A steel sealing strip rises through a carriage and must be laid flat again at each end by a roller. This piece holds that roller, and is lowered over the strip once the strip is in place. Lengths run from the carriage's centre, heights from the lying strip's underside.

- Roller: 10 x 44, chamfered 0.3, axis at 63.5, height 5.65; with 0.1 of end play either way on a fixed axle 62 long with 2.99 ends, chamfered 0.3. The strip pushes it up with about 5 N.
- Strip: 70 wide; its top is at height 1.1 at 59 and at 2.6 at 50.
- Carriage: two arms, 74 apart inside and 100 outside, with seats at height 8.5 that run from a shoulder at 50 to the arms' ends at 74; M3 threads at 56 and 67, ±44.5 across.
- A sheet cover lies at height 19 and folds down at 74, with M3 screws at ±34 across, height 12.5. Its bend has a 1 mm inner radius.
- Strip clamps, 2.15 high, may pass below in a crash. Their screw heads, 4.35 high, come under the piece only once the 18 mm bumpers have given 9.2 mm.
- Cleanroom; 600 a year.

Loads are a few newtons, and a moving steel strip passes as near as 1.4 mm. Acetal suits both: it takes M3 threads, and would not score the strip if they touched. It is milled, since 600 a year of this shape do not call for a mould.

A plate 24 mm long rests on the arms. From it a tongue 73.6 mm wide drops between them to height 2.5, which clears the clamps by 0.35 mm, but not their screw heads; it would reach those only with the bumpers squeezed to half their length. Towards the carriage's centre its underside steps up to height 5, where the strip is already rising.

The roller runs in a pocket of 12 x 47 mm. The axle enters a 3.05 mm slot from below, so the strip pushes it against the slot's end, and an M3 set screw at each end keeps it there before assembly. The slot is 64 mm long, but its 1.3 mm corners stop the axle's chamfered ends after about 0.3 mm either way. With that and its own end play, the roller still has 1.1 mm to the pocket's ends and 0.37 mm to its rounded corners, so it runs free. The chamfer on top is 1.2 mm, to clear the cover's bend: at 0.8 mm its edges would lie 1.02 mm from the centre of the 1 mm radius, and cut 0.02 mm into the bend. At 1.2 mm they end 0.2 mm before the bend begins, and the middle of the chamfer clears it by 0.43 mm.

The part in FreeCAD (millimetres):

```python
"""Roller holder. x runs from the carriage's centre; the lying strip's underside is at z = 59.5."""

import math
import FreeCAD as App
import Part
from FreeCAD import Vector

WIDTH = 100
HALF = WIDTH / 2
G38 = 16.66  # G3/8, ISO 228
PITCH = {3: 0.5, 4: 0.7, 5: 0.8, 12: 1, G38: 1.337}
TAP_DRILL = {3: 2.5, 4: 3.3, 5: 4.2, G38: 15.25}
CLEAR = {3: 3.4, 4: 4.5, 5: 5.5}
CBORE = {3: 6, 4: 8, 5: 10}
RUN_OUT = 3  # pitches drilled past a blind thread


def pair(x, y):
    return [(x, -y), (x, y)]


STRIP_Z = 59.5
ROLLER_BEARING = (3, 7, 3)
STRIP_T = 0.15
ARCH_R, ARCH_ANGLE = 120, 18  # the strip springs into this arch inside the carriage
ARCH_RUN = (2 * ARCH_R + STRIP_T) * math.sin(math.radians(ARCH_ANGLE))
ROLLER_D = 10
ROLLER_PLAY = 0.5  # over the lying strip, so that no tolerance pinches it
ROLLER_Z = STRIP_Z + STRIP_T + ROLLER_PLAY + ROLLER_D / 2
HOLD_X = ARCH_RUN - math.sqrt((ARCH_R - ROLLER_D / 2) ** 2 - (ARCH_R - ROLLER_D / 2 - ROLLER_PLAY) ** 2)
POCKET_L = 12
POCKET_W = 47
POCKET_R = 3.2
AXLE_L = 62
AXLE_JOURNAL = ROLLER_BEARING[0] - 0.01
AXLE_SLOT = (3.05, AXLE_L + 2, 1.3)  # width, length, corner: its ends keep the roller off the pocket's walls
AXLE_SCREWS = [(-27.5, 65), (27.5, 65)]
CARRIAGE_L = 150
CARRIAGE_R = 5
PAD_L = 100
HOOD_T = 1
HOOD_Z = 78.5
BAR_Y = 37
ARM_X = CARRIAGE_L / 2 - HOOD_T
ARM_Z = 68
HOLDER_Z, HOLDER_Y, HOLDER_GRIP, HOLDER_CHAMFER = 62, BAR_Y - 0.2, 4, 1.2
HOLDER_STEP_X, HOLDER_STEP_Z = 59, 64.5  # room for the rising strip
HOLDER_SCREWS = pair(56, 44.5) + pair(67, 44.5)
HOOD_SCREWS, HOOD_THREAD = [(-34, 72), (34, 72)], 9  # y, z: low-head screws near the ends of each flap, which is too thin for a countersink
UP = Vector(0, 0, 1)
DOWN = Vector(0, 0, -1)
AHEAD = Vector(1, 0, 0)


def facing(way, point):
    """A place whose z points that way: out of the face that a hole or screw goes into."""
    return App.Placement(Vector(*point), App.Rotation(UP, way))


def on_x(x, way, places):
    return [facing(way, (x, y, z)) for y, z in places]


def on_z(z, way, places):
    return [facing(way, (x, y, z)) for x, y in places]


def rounded_box(length, width, radius, height):
    """A box with rounded upright edges, centred on the roller's axle and standing on HOLDER_Z."""
    box = Part.makeBox(length, width, height, Vector(HOLD_X - length / 2, -width / 2, HOLDER_Z))
    upright = [e for e in box.Edges if abs(e.CenterOfMass.z - HOLDER_Z - height / 2) < 0.01 and e.BoundBox.ZLength > height / 2]
    return box.makeFillet(radius, upright)


def drill_depth(size, thread):
    return thread + RUN_OUT * PITCH[size]


def tapped(size, thread):
    """A blind thread with its drilled run-out."""
    drilled = Part.makeCylinder(TAP_DRILL[size] / 2, drill_depth(size, thread), Vector(), DOWN)
    return drilled.fuse(Part.makeCylinder(size / 2, thread, Vector(), DOWN))


def bored(d, depth):
    """A plain hole."""
    return Part.makeCylinder(d / 2, depth, Vector(), DOWN)


def counterbored(size, depth, grip):
    shank = Part.makeCylinder(CLEAR[size] / 2, depth, Vector(), DOWN)
    return shank.fuse(Part.makeCylinder(CBORE[size] / 2, depth - grip, Vector(), DOWN))


def cut(shape, tool, places):
    for place in places:
        shape = shape.cut(tool.transformed(place.toMatrix()))
    return shape


holder = Part.makeBox(ARM_X - PAD_L / 2, WIDTH, HOOD_Z - ARM_Z, Vector(PAD_L / 2, -HALF, ARM_Z))
corners = [e for e in holder.Edges if e.CenterOfMass.x > ARM_X - 0.01 and e.BoundBox.ZLength > 1]
holder = holder.makeFillet(CARRIAGE_R, corners)
rim = [e for e in holder.Edges if e.CenterOfMass.z > HOOD_Z - 0.01]
holder = holder.makeChamfer(HOLDER_CHAMFER, rim)  # clears the cover's bend

# fits between the carriage's arms
block = Part.makeBox(ARM_X - PAD_L / 2, 2 * HOLDER_Y, ARM_Z - HOLDER_Z, Vector(PAD_L / 2, -HOLDER_Y, HOLDER_Z))
holder = holder.fuse(block)
holder = holder.cut(Part.makeBox(HOLDER_STEP_X, WIDTH, HOLDER_STEP_Z, Vector(0, -HALF, 0)))
holder = holder.removeSplitter()

holder = holder.cut(rounded_box(POCKET_L, POCKET_W, POCKET_R, HOOD_Z - HOLDER_Z))
# the strip presses the axle up into this slot
holder = holder.cut(rounded_box(*AXLE_SLOT, ROLLER_Z + AXLE_JOURNAL / 2 - HOLDER_Z))

holder = cut(holder, bored(3, ARM_X - HOLD_X), on_x(ARM_X, AHEAD, AXLE_SCREWS))
holder = cut(holder, counterbored(3, HOOD_Z - ARM_Z, HOLDER_GRIP), on_z(HOOD_Z, UP, HOLDER_SCREWS))
holder = cut(holder, tapped(3, HOOD_THREAD), on_x(ARM_X, AHEAD, HOOD_SCREWS))

result = holder.removeSplitter()
Part.show(result)
```
